In a wire bonder the bond head and the link that lifts it rock side by side on one fixed shaft. They touch at a contact that must not rub, so both need the same axis.

Positions run to the right from the left face of the column frame.

- Frame: 37 mm thick, bore Ø10 with a 0.7 mm chamfer on the left. The shaft must sit fast in it.
- Head: two 688 bearings (8 x 16 x 5, inner ring Ø10.6) between -24 and -2, flush with the ends of a Ø24 hub.
- Link: two more between 38 and 51.
- The inner rings slide on. Outside each pair a wave spring, 0.5 mm high when fitted, presses it toward the frame with 15 N.
- A washer, Ø12 with a 4.3 mm hole, backs each spring. Tightening it must not change the preload.
- The head weighs at most 1.5 kg, taken as acting at -13, and swings about 5°.
- Yearly need: 150.

One shaft carries both journals, so head and link share an axis by construction. It is turned from 420 stainless, hardened against wear under the sliding rings, and ground on its three seats.

The middle is 10.02 mm for a press fit in the frame. It goes in from the left until a Ø14 collar meets the frame; the 0.6 mm fillet behind the collar lies in the bore's chamfer. A Ø10.5 step on the collar touches only the bearing's inner ring and keeps the hub 1 mm off the collar. On the right, a taper to Ø9.6 leads the shaft into the bore and then serves as the link's shoulder.

The journals are 7.99 mm, so the rings slide. Each ends 0.5 mm beyond its bearings. The washer seats on the shaft's end, and its M4 screw can be tight while the spring keeps its height.

Strength is no issue: 15 N x 11 mm / 50 mm³ = 3.3 MPa at the head journal's root.

CAD program (OpenSCAD, mm):

```openscad
// Pivot shaft. z runs to the right along its axis; the frame's left face is at z = -12.

$fn = 96;

PITCH = 0.7;  // M4
BEARING_BORE = 8;  // 688
PRESS = 0.02;  // the shaft's middle is this much larger than the frame's bore
JOURNAL = BEARING_BORE - 0.01;
FRAME_LEFT = -12;
FRAME_RIGHT = 25;
ARM_RIGHT = -14;
HUB_LEFT = -36;
LINK_RIGHT = 39;
PRELOAD_GAP = 0.5;  // each pivot washer seats on the shaft's end, and leaves this room for a wave spring
PIVOT_WASHER = 1;  // thickness
SCREW_D = 4;
SCREW_LENGTH = 8;

left = HUB_LEFT - PRELOAD_GAP;
tight = 10 + PRESS;
step = FRAME_RIGHT + 1;
right = LINK_RIGHT + PRELOAD_GAP;
chamfer = 0.3;
fillet = 0.6;

// Thread for a screw with its head's underside at z = 0, 1.5 pitches past the tip, with the tap drill beyond.
module tapped(d, length) {
    thread = length + 1.5 * PITCH;
    drill = length + 3.5 * PITCH;
    translate([0, 0, -thread]) cylinder(d = d, h = thread);
    translate([0, 0, -drill]) cylinder(d = d - PITCH, h = drill);
}

module shaft() {
    rotate_extrude()
        polygon(concat(
            [
                [0, left],
                [JOURNAL / 2 - chamfer, left],
                [JOURNAL / 2, left + chamfer],
                [JOURNAL / 2, ARM_RIGHT],
                [5.25, ARM_RIGHT],
                [5.25, ARM_RIGHT + 1],
                [7, ARM_RIGHT + 1],
                [7, FRAME_LEFT]
            ],
            [for (i = [0 : 12]) let (a = 270 - 7.5 * i)
                [tight / 2 + fillet + fillet * cos(a), FRAME_LEFT + fillet + fillet * sin(a)]],
            [
                [tight / 2, FRAME_RIGHT],
                [4.8, step],
                [JOURNAL / 2, step],
                [JOURNAL / 2, right - chamfer],
                [JOURNAL / 2 - chamfer, right],
                [0, right]
            ]
        ));
}

difference() {
    shaft();
    translate([0, 0, left - PIVOT_WASHER]) mirror([0, 0, 1]) tapped(SCREW_D, SCREW_LENGTH);
    translate([0, 0, right + PIVOT_WASHER]) tapped(SCREW_D, SCREW_LENGTH);
}
```
